Boxes on a platform trolley lean against its push handle and would slide through onto the user's legs. Two bars between the handle's uprights stop the larger ones and hold the uprights at their spacing.

The uprights are parallel round steel tubes, 25 mm in diameter, with axes 660 mm apart. The bars are welded to them at 187 and 513 mm above the deck, square to both. Someone may push on a bar instead of the grip, so allow 300 N at its middle. The handle is coated after welding and used indoors. Both bars should be the same piece; 4,000 are needed a year.

The load is modest. Over the 635 mm between the uprights, 300 N at the middle gives 48 N m. A 25 x 1.5 mm steel tube has 614 mm³, so it sees 78 MPa even with no help from its welded ends. A thicker wall would only add mass.

The tube is sawn to 646 mm and both ends are coped in a notching jig to a 12.5 mm radius, so they seat round the uprights and the weld has little gap to bridge. The ends stop 7 mm short of each upright's axis. Cut further round, the cope's ears would thin to feather edges and burn away under the torch. Here they keep the full wall.

Welding seals the tube, so a 4 mm hole at mid-length vents it. The bar is fitted with the hole facing down. Powder coat goes on with the finished handle.

The part in CadQuery (millimetres):

```python
"""Crossbar."""

import cadquery as cq

WIDTH = 700
RAIL_T = 4
VENT_D = 4  # vents a hollow that welds close
SOCKET_HOLE = 32
SOCKET_IN = RAIL_T + SOCKET_HOLE / 2
SOCKET_Y = WIDTH / 2 - SOCKET_IN
TUBE_D = 25
CROSSBAR_T = 1.5
COPE_SETBACK = 7  # from a leg's axis to the crossbar's end, so that its ears keep a full wall
CROSSBAR_L = 2 * (SOCKET_Y - COPE_SETBACK)

bar = (
    cq.Workplane("YZ")
    .circle(TUBE_D / 2)
    .circle(TUBE_D / 2 - CROSSBAR_T)
    .extrude(CROSSBAR_L / 2, both=True)
)
copes = (
    cq.Workplane("XY")
    .pushPoints([(-SOCKET_Y, 0), (SOCKET_Y, 0)])
    .circle(TUBE_D / 2)
    .extrude(TUBE_D, both=True)
)
vent = cq.Workplane("XY").circle(VENT_D / 2).extrude(TUBE_D)

result = bar.cut(copes).cut(vent)
```
